The stator core of a single-phase fan motor is a pack of 20 sheets, 10 mm high. This is the sheet used for the first 19; a closing sheet ends the pack.

- Centre: bonded on a 6.6 mm tube.
- Outside: a four-pole ring magnet with an 18.4 mm bore turns round it. Keep at least 0.25 mm of air.
- Winding: four coils, one for each pole, of 50 turns of 0.18 mm wire, wound in place over 0.8 mm of insulation and play.
- Flux: about 23 µWb through each coil, alternating at about 410 Hz.
- The rotor must never come to rest at a dead point.
- Two motors turn in opposite senses and share this sheet. The winder must be able to tell which way up a pack lies.
- Sheets must hold together before they reach the tube.
- Quantity: 11.4 million a year.

At 11.4 million a year a progressive die is the obvious tool, and it can lock the pack as it cuts. The sheet is 0.5 mm electrical steel, M400-50A, thin enough to limit eddy currents.

Each of the four teeth is 2.4 mm wide. Over the 10 mm pack that gives 23 µWb / 24 mm² = 0.96 T, well short of saturation. The slots run from radius 4.5 to 7.8 mm, which leaves 1.7 mm for wire after insulation at both ends, and open through 1.8 mm mouths.

The outer radius falls from 8.9 to 8.4 mm across each shoe. The air gap therefore runs from 0.3 to 0.8 mm, and the magnet settles to one side of the dead point. Turning the pack over reverses that side for the other motor. A 1 mm notch in the bore, 10° off a tooth's centre, shows which way up it is.

Four half-sheared studs, 1.02 mm across and 0.25 mm high, grip the 1.00 mm pits of the next sheet.

The model, in CadQuery:

```python
"""Lamination."""

from math import cos, radians, sin
import cadquery as cq

GLUE, PRESS = 0.02, 0.02  # play of a bonded seat and grip of a pressed one, on the diameter
SIDE = 40
TUBE_D = 6.6
CORE_BORE = TUBE_D + GLUE
SHEET_T = 0.5
CORE_R, RING_R, SHOE_R, TOOTH_W, SLOT_MOUTH = 8.9, 4.5, 7.8, 2.4, 1.8
SHOE_DROP = 0.5  # the gap narrows across each shoe the way the rotor turns, so it parks 4 degrees past dead centre
STUD_D, STUD_H, STUD_R = 1, 0.25, 6  # half-sheared studs, by which the die locks the sheets into a pack
MARK_D, MARK_R, MARK_ANGLE = 1, 3.2, 10  # a notch off the tooth's middle: the winding arbor takes a pack only one way up


def polar(r, angle):
    return r * cos(radians(angle)), r * sin(radians(angle))


def core_outline():
    """Four shoes, each falling away toward one horn."""
    outline = cq.Workplane("XY").moveTo(*polar(CORE_R, -45))
    for a in range(0, 360, 90):
        outline = outline.threePointArc(
            polar(CORE_R - SHOE_DROP / 2, a), polar(CORE_R - SHOE_DROP, a + 45)
        ).lineTo(*polar(CORE_R, a + 45))
    return outline.close()


def slots():
    """The four winding slots of the core."""
    return (
        cq.Workplane("XY")
        .circle(SHOE_R)
        .circle(RING_R)
        .extrude(SHEET_T)
        .cut(cq.Workplane("XY").box(SIDE, TOOTH_W, 4 * SHEET_T))
        .cut(cq.Workplane("XY").box(TOOTH_W, SIDE, 4 * SHEET_T))
        .edges("|Z")
        .fillet(0.3)
    )


def slot_mouths():
    length = 3
    return (
        cq.Workplane("XY")
        .polarArray(RING_R + 2 + length / 2, 45, 360, 4)
        .rect(length, SLOT_MOUTH)
        .extrude(SHEET_T)
    )


pits = cq.Workplane("XY").polarArray(STUD_R, 0, 360, 4).circle(STUD_D / 2).extrude(STUD_H)

sheet = (
    core_outline()
    .extrude(SHEET_T)
    .cut(slots())
    .cut(slot_mouths())
    .cut(pits)
    .faces(">Z")
    .workplane(origin=(0, 0, SHEET_T))
    .hole(CORE_BORE)
    .moveTo(*polar(MARK_R, MARK_ANGLE))
    .hole(MARK_D)
)

# a stud takes the die's size, its pit the punch's
studs = (
    cq.Workplane("XY", origin=(0, 0, SHEET_T))
    .polarArray(STUD_R, 0, 360, 4)
    .circle((STUD_D + PRESS) / 2)
    .extrude(STUD_H)
)

result = sheet.union(studs)
```
